Three of these hold the two side plates of a hand chain hoist apart and carry its covers; 9,000 a year. Positions run along the bolt from the outer face of plate A.

- Plate A: 0 to 5 mm, hole 11 mm.
- Plate B: 45 to 50 mm, hole 10 mm. The plates must stay 40 mm apart.
- Cover B lies on plate B: 50 to 52 mm, hole 10 mm. The bolt locates both.
- Cover A: outer face at -69 mm, sheet 1.5 mm, hole 8.7 mm. Tubes of 11 mm bore hold it off plate A, with an inner cover (hole 10.7 mm) between them.
- Covers come off with an ordinary spanner, and the bolt must then stay in plate A.
- Ends may stand up to 15 mm proud of the covers.
- Slack chain may rub the middle with up to 50 N.

The bolt has to set a distance, stay in one plate and clamp at both ends. A 13 mm collar, 40 mm long, does the first: nuts on both sides pull the plates against its shoulders. Next to it a knurled seat of 11.08 mm presses into plate A's 11 mm hole, so the bolt stays when the nuts are off.

From the collar the diameters only fall, to 9.9 mm shanks and M8 ends. That suits cold heading in 23MnB4 with rolled threads, which pays at 9,000 a year.

On side B the shank stops 0.5 mm inside the cover's outer face. It locates plate and cover, and the nut still clamps. On side A it stops 1.5 mm short of the cover, so the nut presses the cover on to the tubes and not on to the bolt's own shoulder. Each end stands 13 mm proud, enough for a washer and a lock nut of 10.8 mm together.

The model, in CadQuery:

```python
"""Stay bolt. Its knurled seat is pressed into plate A, and its nuts clamp both plates to its collar.

Z runs from side A to side B and starts at the middle of the collar, so plate A's outer face lies at z = -25.
WHEEL in a name stands for side A, GEAR for side B.
"""

import cadquery as cq

GAP, PLATE_T = 40, 5
FACE = GAP / 2 + PLATE_T
STAY_D, STAY_SEAT, STAY_COLLAR, STAY_THREAD, STAY_END = 10, 11, 13, 8, 13
GEAR_COVER_T = 2
COVER_T = 1.5
WHEEL_COVER_H = 69


def stepped(start, steps, ends=0.5):
    """A shaft about Z with chamfered ends; each step is (diameter, z of its end)."""
    points, z = [(0, start)], start
    for d, end in steps:
        points += [(d / 2, z), (d / 2, end)]
        z = end
    points.append((0, z))
    shaft = cq.Workplane("XZ").polyline(points).close().revolve(360, (0, 0), (0, 1))
    return shaft.faces("<Z or >Z").edges().chamfer(ends)


STAY_BACK = FACE + WHEEL_COVER_H - COVER_T - 1.5
STAY_STEPS = [(STAY_THREAD, -STAY_BACK), (STAY_D - 0.1, -FACE), (STAY_SEAT + 0.08, -GAP / 2), (STAY_COLLAR, GAP / 2),
              (STAY_D - 0.1, FACE + GEAR_COVER_T - 0.5), (STAY_THREAD, FACE + GEAR_COVER_T + STAY_END)]
STAY_START = -FACE - WHEEL_COVER_H - STAY_END

result = stepped(STAY_START, STAY_STEPS, ends=0.8)
```
